A chain joins two lift shafts, 349.25 mm either side of the robot's middle, and tries to draw them together with 3.2 kN. Each shaft's bearing sits on a pedestal: an inverted U, 200 long, with its top 107.9 above the lift floor. This part links the front and rear pedestals along their outer sides.

Each bearing has M12 nuts under the pedestal's top, 63.5 either side of the shaft. A fitter must get a socket onto them from outside. There is a second job. A hanging sheet guard has its inner face 473.5 from the middle at both ends. It needs backing against knocks, but mustn't rub. Its lower edge travels from 31.5 to 91.5 above the floor. Two per robot, 200 a year, indoors.

I use one flat plate for both jobs, 3.04 mm S235, laser-cut and welded to the pedestals' sides and the lift floor. It is 944 long.

The chain's pull runs through a rail 28 high along the top edge. Its section is 85 mm², so 3.2 kN gives 38 MPa in compression. Below the rail an open arch and two windows take out metal that the pull doesn't use. The top edge stays 2 mm under the pedestals' tops, clear of the bearing seats.

Three 44 mm holes lie beside each pedestal, 42 below its top. The outer two of each set lie just below the M12 nuts and let a socket in.

The ends rise past the pedestals and stop 1.5 mm behind the guard. Their straight faces reach 137.5 above the floor, so 46 mm still backs the guard at full lift. The tips slope away, to lead the guard in when it is lowered on.

CAD program (CadQuery, mm):

```python
"""Stringer. It closes the two pedestals of one side, and holds them apart against the pull of the chain; its ends are the stops behind the side guard's returns.

It is drawn flat: x runs along the robot from its middle, and y is the height above the ground, where the lift floor's top lies at 314.52.
"""

import cadquery as cq

SKIN = 1.52
THIN = 3.04
TOP_Z = 313
LOAD_Z = TOP_Z - SKIN
GUARD_Y = 475
GUARD_STOP_TOP = 460
LIFT_FLOOR_T = THIN
LIFT_FLOOR_TOP = LOAD_Z + LIFT_FLOOR_T
CHAIN_PITCH = 15.875
CHAIN_SPAN = 44
SHAFT_Y = CHAIN_SPAN * CHAIN_PITCH / 2
SHAFT_Z = 470
BLOCK_H = 47.6
BLOCK_BOLTS = 63.5
STAND_TOP = SHAFT_Z - BLOCK_H
PEDESTAL_L = 200
STRINGER_Y, STRINGER_RAIL = SHAFT_Y + PEDESTAL_L / 2, 28
TENSIONER_SCREW = 48
SIDES = (1, -1)


def window(x0, y0, x1, y1, radius, depth=20):
    """The cutter of a rounded window (x0, y0, x1, y1) through a wall."""
    return (
        cq.Workplane("XY")
        .box(abs(x1 - x0), abs(y1 - y0), 2 * depth)
        .edges("|Z")
        .fillet(radius)
        .translate(((x0 + x1) / 2, (y0 + y1) / 2, 0))
    )


def stop_head(x):
    """The top of a stop behind a guard whose outer face lies at x."""
    face = x - SKIN - 1.5
    return [(face, LIFT_FLOOR_TOP), (face, GUARD_STOP_TOP - 8), (face - 4, GUARD_STOP_TOP), (face - 12, GUARD_STOP_TOP)]


top, inner, arch_y = STAND_TOP - 2, SHAFT_Y - PEDESTAL_L / 2 - 15, TENSIONER_SCREW + 25
half = [*stop_head(GUARD_Y), (STRINGER_Y - 5, top)]
stringer = (
    cq.Workplane("XY")
    .polyline(half + [(-x, y) for x, y in half[::-1]])
    .close()
    .extrude(THIN / 2, both=True)
    .edges("|Z")
    .filter(lambda e: abs(e.Center().y - top) < 0.01)
    .fillet(8)
)

stringer = stringer.cut(window(-arch_y, LOAD_Z - 20, arch_y, top - STRINGER_RAIL, 15))
for s in SIDES:
    stringer = stringer.cut(window(s * (arch_y + 25), LIFT_FLOOR_TOP + 15, s * inner, top - STRINGER_RAIL, 15))

stringer = (
    stringer.faces(">Z")
    .workplane(origin=(0, 0, 0))
    .pushPoints([(sy * SHAFT_Y + k * BLOCK_BOLTS, STAND_TOP - 42) for sy in SIDES for k in (-1, 0, 1)])
    .hole(44)
)

result = stringer
```
